End stop for the slider of a small linear axis. Two work side by side at each end of the travel, and they are hit only when control fails.

Requirements:
- A pair absorbs 10.6 J at 2 m/s. Other parts collide 8 mm after first contact, so the pair should stop the slider in about 7 mm.
- Centres of the pair are 13.4 mm apart.
- From mounting face to the slider's flat striking face at first contact: 15 mm.
- Each mounting face has a plain hole of 5 mm, at least 5 mm deep, and is about 10 mm across at one end of the axis. The buffer must stay in by itself and be replaceable.
- At the other end of the axis, the head of an M2.5 cap screw, 4.5 mm across and 2.5 mm high, stands on the mounting face on the outer side of each buffer, 7.5 mm from centre to centre. The mounting part is 3 mm thick there.
- At both ends, steel on the slider passes 6.5 mm below the buffers' centres.
- Grease and dust are present.
- 4,000 a year.

Five joules in 7 mm of a 15 mm length is hard work for rubber, so I take a stiff, tough polyurethane, TPU of 95 Shore A. At 4,000 a year it is injection moulded in one piece with its fixing.

The body is 10 mm across, the size of the mounting face. Polyurethane hardly changes volume, so crushing makes it swell. A blind hole 3 mm wide and 9 deep in the free end gives it somewhere to go. About 1,070 mm³ squeezed to 8 mm has a mean diameter of 13.0 mm, inside the 13.4 spacing; solid, it would just touch its neighbour. The middle swells more than the mean, so crush and force are still to be tested. Below, the mean radius of 6.5 mm already reaches the slider's steel, so the middle will rub there, and the test must include that steel.

At one end, the buffers would also swell into the heads of the cap screws. The heads' sides are 7.5 - 2.25 = 5.25 mm from the buffers' centres, 1.25 mm inside the mean radius, and their edges can cut the polyurethane. So before this is made, these must become countersunk M2.5 screws of the same length, flush with the buffers' mounting face, and I ask the mounting part's designer for them. Their heads are 1.5 mm high and fit in the 3 mm of the mounting part; sinking the cap heads would leave only 0.5 mm under them. The countersinks, 5.5 mm across, just break the part's outer edge, 2.6 mm from the screws' centres, but the heads are 4.7 mm across and still seat all round.

The stem is 5.2 mm with a 5.6 mm barb, pressed into the 5 mm hole. It needs no screw and can be pulled out. The mould parts at the shoulder.

The model, in CadQuery:

```python
"""Buffer."""

import cadquery as cq

LEAD = 0.4  # lead-in chamfers
BUFFER_D = 10
BUFFER_L = 15
BUFFER_HOLE = 3
BUFFER_HOLE_L = 9
STEM_D, STEM_L, STEM_PRESS, STEM_BARB = 5, 4, 0.2, 0.2


def turned(profile):
    """A piece revolved about z from (radius, z) points."""
    return cq.Workplane("XZ").polyline(profile).close().revolve(360, (0, 0), (0, 1))


stem, r, hole = (STEM_D + STEM_PRESS) / 2, BUFFER_D / 2, BUFFER_HOLE / 2

result = turned(
    [
        (0, -STEM_L),
        (stem - LEAD, -STEM_L),
        (stem + STEM_BARB, 1.2 - STEM_L),
        (stem, 1.6 - STEM_L),
        (stem + 0.03, 0),
        (r, 0),
        (r - 0.15, BUFFER_L - 1),
        (r - 1.2, BUFFER_L),
        (hole, BUFFER_L),
        (hole - 0.1, BUFFER_L - BUFFER_HOLE_L),
        (0, BUFFER_L - BUFFER_HOLE_L),
    ]
)
```
